On the left breaker of a transfer switch, two toggles and the arm that throws them need a cover against fingers, in a dry cabinet. Measured from the switch's middle plane, the breaker's middle and its mounting deck, the breaker spans 35 to 71 mm outward, with a nose 45 wide and 64.5 high; the toggles turn about an axis 60.5 high and 9 toward the load end, sweep a radius of 16.1 mm over ±34°, and the arm reaches 72.4 outward. The part meets the centre cover's side at 34.5, stands over terminal shrouds 47.6 high on both sides of the nose, is held by an end plate (46.8 x 8.4, boss 13, its back at 72.7, spacers round its screws reaching in to 72) with 2.9 mm screws at ±19.7 and 60.5 high, and carries a 26 x 18 label on top; 30,000 a year.

The toggles' tips reach 76.6 mm above the deck, so the roof's inside lies at about 82 mm. The sides leave 0.4 to 0.7 mm beside the nose, and their lower edges stand 0.05 to 0.4 mm above the shrouds, which keeps those from lifting off.

It is moulded in ABS V0, since it sits over switching contacts, with 1.8 mm walls. The side toward the centre cover is open, so the core draws out that way and the hood needs no seam. The end wall is cut away for the end plate and its boss. Two ears, 1 mm thick with 3.1 mm holes, lie between that plate and the breaker, so the plate's screws hold the hood as well.

The roof is slightly arched, 2.4 mm over its width. The label needs a flat seat, which a slide in the mould forms; about 1.1 mm of wall is left under its middle.

The part in OpenSCAD (millimetres):

```openscad
// Left hood.

$fn = 96;

DRAFT = 0.5;
HOOD_W = 49.8;
HOOD_X = [34.6, 74.6];
HOOD_TOP = 84.2;
HOOD_EAVE = 81.8;
HOOD_WALL = 1.8;
HOOD_LABEL = [26, 18];
PLATE = [46.8, 8.4, 2.5];
PLATE_BOSS = 13;
POLE = 18;
BREAKER_X = 53;
NOSE = 22.5;
SHROUD_TOP = 47.6;
PLATE_SCREWS = [[-19.7, 60.5], [19.7, 60.5]];
TOGGLE = [-9, 60.5];

CORNER = 1;       // radius at the eaves
END_FILLET = 0.6; // radius around the end face
EPS = 0.001;

inner = HOOD_X[0];
outer = HOOD_X[1];
flank = BREAKER_X + POLE;

module rect(x0, x1, y0, y1) {
    translate([min(x0, x1), min(y0, y1)])
        square([abs(x1 - x0), abs(y1 - y0)]);
}

module discs(d, centres) {
    for (c = centres) translate(c) circle(d = d);
}

function arc(c, r, a0, a1, n) =
    [for (i = [0:n]) let (a = a0 + (a1 - a0) * i / n) c + r * [cos(a), sin(a)]];

// Crowned roof on straight sides; shrink moves the sides and the roof inwards.
module hood_profile(inset, foot, shrink = 0) {
    half = HOOD_W / 2 - inset;
    rise = HOOD_TOP - HOOD_EAVE;
    crown = (half * half + rise * rise) / (2 * rise);
    cy = HOOD_TOP - inset - crown;
    a = asin((half - CORNER) / (crown - CORNER));
    x = half - CORNER;
    y = cy + (crown - CORNER) * cos(a);
    polygon(concat(
        [[-half + shrink, foot], [half - shrink, foot]],
        arc([x, y], CORNER - shrink, 0, 90 - a, 12),
        arc([0, cy], crown - shrink, 90 - a, 90 + a, 48),
        arc([-x, y], CORNER - shrink, 90 + a, 180, 12)
    ));
}

function taper(z) = (z - inner) * tan(DRAFT);

module slice(z) {
    translate([0, 0, z]) linear_extrude(EPS) children();
}

module hood_body() {
    foot = SHROUD_TOP + 0.05;
    zc = outer - END_FILLET;
    centre_inset = taper(zc) + END_FILLET / cos(DRAFT);
    hull() {
        slice(inner) hood_profile(0, foot);
        for (i = [0:12]) {
            a = DRAFT + (90 - DRAFT) * i / 12;
            z = zc + END_FILLET * sin(a);
            slice(z - EPS)
                hood_profile(0, foot + taper(z), centre_inset - END_FILLET * cos(a));
        }
    }
}

module hood_cavity() {
    end = outer - HOOD_WALL;
    hull() {
        slice(inner - EPS) hood_profile(HOOD_WALL, 0);
        slice(end - EPS) hood_profile(HOOD_WALL, 0, taper(end));
    }
}

// The right hood: x from the breaker's middle, with the load end at -x,
// y up from the deck, z outward from the switch's middle plane.
module hood() {
    difference() {
        union() {
            difference() {
                hood_body();
                hood_cavity();

                // the skirts stop short of the end plate
                rotate([90, 0, 90])
                    linear_extrude(2 * HOOD_W, center = true)
                        polygon([
                            [0, flank - 1], [TOGGLE[1] - 4.4, flank - 1],
                            [TOGGLE[1] - 4.2, outer + 1], [0, outer + 1]
                        ]);

                translate([0, 0, flank + 1]) linear_extrude(3) {
                    rect(-PLATE[0] / 2 - 0.15, PLATE[0] / 2 + 0.15,
                         0, TOGGLE[1] + PLATE[1] / 2 + 0.15);
                    discs(PLATE_BOSS + 0.3, [TOGGLE]);
                }
            }

            // ears under the end plate
            translate([0, 0, flank]) linear_extrude(1)
                difference() {
                    union() {
                        discs(6.4, PLATE_SCREWS);
                        for (x = [-1, 1])
                            rect(x * 20, x * (NOSE + 1), TOGGLE[1] - 3.2, TOGGLE[1] + 3.2);
                    }
                    discs(3.1, PLATE_SCREWS);
                }
        }

        // label recess
        translate([0, HOOD_TOP - 0.9, (inner + outer) / 2])
            rotate([-90, 0, 0])
                linear_extrude(2)
                    offset(r = 2.3)
                        square([HOOD_LABEL[1] + 0.6 - 4.6, HOOD_LABEL[0] + 0.6 - 4.6],
                               center = true);
    }
}

mirror([0, 0, 1]) hood();
```
